A ship's thruster room has an opening in the side for bringing machinery in and out in dock. We need its cover, one a year.

Datum: the opening's centre. The opening is 1,500 wide and 2,400 high with 200 mm corner radii. Round it runs a 100 mm wide seat with a rubber gasket, 4 mm thick when squeezed, on the outside of the hull. M16 threads lie on the seat's middle line: 17 up each side and nine along top and bottom, at 125 mm pitch and centred, and two round each corner, on a 250 mm radius at 35° and 70° from level.

The lower edge is just under water when the ship is laden; allow for 30 kPa of sea pressure over the whole cover. It stays shut for years at a time.

Since the cover lies outside, the sea pushes it onto its gasket. The bolts only have to keep the rubber squeezed, and a flat plate without hinges or dogs will do for something opened only in dock.

It covers the whole seat: 1,700 × 2,600 mm, with 300 mm corners. Its 60 holes of 17.5 mm match the threads and lie 50 mm inside the edge.

The span is the 1,500 mm opening. The rubber lets the edges turn, so they count as supported and not as clamped. For such a plate with these proportions, stress is about 0.52 × 0.030 × 1,500² / 12² = 244 MPa. In S355 a 12 mm plate therefore needs no stiffeners, and its face stays smooth apart from the screw heads.

It is cut from plate, drilled and painted. There is no welding on it that could pull the sealing face out of flat.

The model, in FreeCAD:

```python
"""Side hatch."""

import math
import FreeCAD as App
import Part
from FreeCAD import Vector

PORT, STARBOARD = 1, -1
SIDES = (PORT, STARBOARD)
SHELL = 12
SIDE_HATCH = (5250, 6300, 1700, 2600)
HATCH_FRAME = 100
HATCH_BOLT_PITCH, HATCH_CORNER = 125, 300
THREAD = {3: (0.5, 3.2, 5.5, 2), 6: (1, 6.6, 10, 4), 8: (1.25, 9, 13, 5.3), 12: (1.75, 13.5, 18, 7.5), 16: (2, 17.5, 24, 10), 20: (2.5, 22, 30, 12.5), 24: (3, 25, 36, 15), 30: (3.5, 33, 46, 18.7), 36: (4, 39, 55, 22.5)}


def rounds(points, d, height):
    return [Part.makeCylinder(d / 2, height + 2, Vector(u, v, -1)) for u, v in points]


def both(*points):
    return [(side * u, v) for u, v in points for side in SIDES]


def hatch_bolts():
    r, (w, h) = HATCH_CORNER - HATCH_FRAME / 2, (size / 2 - HATCH_CORNER for size in SIDE_HATCH[2:])
    row = lambda half: [HATCH_BOLT_PITCH * k for k in range(-int(half // HATCH_BOLT_PITCH), int(half // HATCH_BOLT_PITCH) + 1)]
    corner = [(w + r * math.cos(math.radians(a)), side * (h + r * math.sin(math.radians(a)))) for a in (35, 70) for side in SIDES]
    return both(*[(w + r, v) for v in row(h)], *corner) + [(u, side * (h + r)) for u in row(w) for side in SIDES]


t = SHELL

width, height = SIDE_HATCH[2:]
plate = Part.makeBox(width, height, t, Vector(-width / 2, -height / 2, 0))
upright = [e for e in plate.Edges if abs(e.CenterOfMass.z - t / 2) < 0.001]
plate = plate.makeFillet(HATCH_CORNER, upright)
plate = plate.cut(rounds(hatch_bolts(), THREAD[16][1], t))

result = plate
Part.show(result)
```
